Each gripper finger ends in a long plastic extension. Your part holds that extension and hangs on two parallel links, so that it stays upright as they swing.

Zero is the first link's pin. x points away from the gripper's middle, z toward the finger's end. The pins are 3 mm thick, at (0, 0) and at x = 12.5, z = −14, each pressed into a fork with a 12 mm gap. The extension lies flat against your part at x = −2, from z = 6 on, and is held by two M4 screws at z = 13 and z = 25. They come from its side and reach 4.7 mm past that face.

Squeezing a wide object, the finger is pushed outward with up to 100 N at z = 120. It must turn freely on the pins, without rattling. Both fingers are alike, so that's 400 a year.

The 100 N act a long way from the pins, so bending picks the material. At the first M4 hole the moment is 100 x 107 = 10,700 N mm. The blade there is 6 mm thick and 11.8 mm wide, less the 4 mm thread, which gives 229 MPa. 6061-T6 yields at about 240, too close. 7075-T6 yields near 500.

The part is milled from the side as one profile: an arm 7.5 mm wide joining the two pins, and a blade 31 mm long for the extension. A 3.2 mm radius eases the inside corners between them. The M4 threads go right through the blade, so the screws have their full 4.7 mm of grip.

The thickness of 11.8 mm leaves 0.2 mm in the forks. The pin holes are reamed to 3.07 mm, free to turn with little play. The pins take about 0.8 kN, only 22 MPa on the hole's wall. The blade's end is rounded to 5 mm.

CAD program (build123d, mm):

```python
"""Fingertip."""

import math
from collections import namedtuple
from build123d import *

OUTER_PIVOT = (21, 104)
INNER_PIVOT = (8.5, 118)
PIN = 3
FORK = 12
SIDE_PLAY = 0.2
BLADE, BLADE_L, BLADE_SCREWS = (-2, 4), 31, (13, 25)
PITCH = {2: 0.4, 2.5: 0.45, 3: 0.5, 4: 0.7, 5: 0.8, 6: 1, 8: 1.25}
Round = namedtuple("Round", "radius")
Holes = namedtuple("Holes", "kind places d depth through", defaults=(False,))  # a place's z points out of the metal


def polar(r, angle, z=0):
    return Vector(r * math.cos(math.radians(angle)), r * math.sin(math.radians(angle)), z)


def strokes(corners):
    """Lines and arcs (start, middle or None, end) round corners (u, v), (u, v, chamfer) or (u, v, Round(radius))."""
    eased = []
    for k, corner in enumerate(corners):
        here = Vector(*corner[:2])
        back, on = ((Vector(*c[:2]) - here).normalized() for c in (corners[k - 1], corners[(k + 1) % len(corners)]))
        ease, middle = corner[2] if len(corner) > 2 else 0, None
        if isinstance(ease, Round):
            half = math.acos(back.dot(on)) / 2
            middle = here + (back + on).normalized() * ease.radius * (1 / math.sin(half) - 1)
            ease = ease.radius / math.tan(half)
        eased.append((here + back * ease, middle, here + on * ease))
    chain = [s for k, e in enumerate(eased) for s in (e, (e[2], None, eased[(k + 1) % len(eased)][0]))]
    return [tuple(None if p is None else (p.X, p.Y) for p in s) for s in chain if (s[0] - s[2]).length > 1e-6]


def sketch(corners, plane=Plane.XZ):
    with BuildSketch(plane) as face:
        with BuildLine():
            for start, middle, end in strokes(corners):
                ThreePointArc(start, middle, end) if middle else Line(start, end)
        make_face()
    return face.sketch


def filled_angle(face, vertex):
    return 10 * sum(face.is_inside(Vector(vertex) + polar(0.1, a)) for a in range(1, 360, 10))


def inside_corners(outline):
    return [v for v in outline.face().vertices() if filled_angle(outline.face(), v) > 190]


def core_depth(hole):
    """How deep the drill goes ahead of a tap or a reamer."""
    return hole.depth + (2 * PITCH[hole.d] if hole.kind == "tap" else 0.6)


def core_size(hole):
    return round(hole.d - (PITCH[hole.d] if hole.kind == "tap" else 0.2), 2 if hole.kind == "tap" else 1)


def drill(holes):
    """Cuts drilled, flat-bottomed, tapped and reamed holes in the part that is being built."""
    for hole in holes:
        r = hole.d / 2
        section = [(0, 0), (r, 0), (r, -hole.depth)]
        if not hole.through and hole.kind in ("tap", "ream"):
            r = core_size(hole) / 2
            section += [(r, -hole.depth), (r, -core_depth(hole))]
        section.append((0, section[-1][1] - (0 if hole.through or hole.kind == "flat" else 0.6 * r)))
        with BuildPart(mode=Mode.PRIVATE) as cutter:
            revolve(sketch(section), Axis.Z)
        with Locations(*hole.places):
            add(cutter.part, mode=Mode.SUBTRACT)


def across(x, z, half, sides=(1, -1)):
    """Places on the faces y = -half and y = half."""
    return [Pos(x, -side * half, z) * Rot(90 * side, 0, 0) for side in sides]


KNUCKLE = (OUTER_PIVOT[0] - INNER_PIVOT[0], OUTER_PIVOT[1] - INNER_PIVOT[1])  # the outer knuckle, from the inner one


def fingertip_holes():
    return [Holes("ream", [across(x, z, FORK / 2, [1])[0] for x, z in ((0, 0), KNUCKLE)], PIN + 0.07, FORK, True),
            Holes("tap", [Pos(BLADE[0], 0, z) * Rot(0, -90, 0) for z in BLADE_SCREWS], 4, BLADE[1] - BLADE[0], True)]


width = FORK - SIDE_PLAY
with BuildPart() as tip:
    with BuildSketch(Plane.XZ) as side:
        SlotCenterPoint((KNUCKLE[0] / 2, KNUCKLE[1] / 2), KNUCKLE, 7.5)
        with Locations((BLADE[0], 0)):
            Rectangle(BLADE[1] - BLADE[0], BLADE_L, align=Align.MIN)
        fillet(inside_corners(side), 3.2)
    extrude(amount=width / 2, both=True)
    fillet(tip.edges().filter_by(Axis.X).group_by(Axis.Z)[-1], 5)
    drill(fingertip_holes())

result = tip.part
```
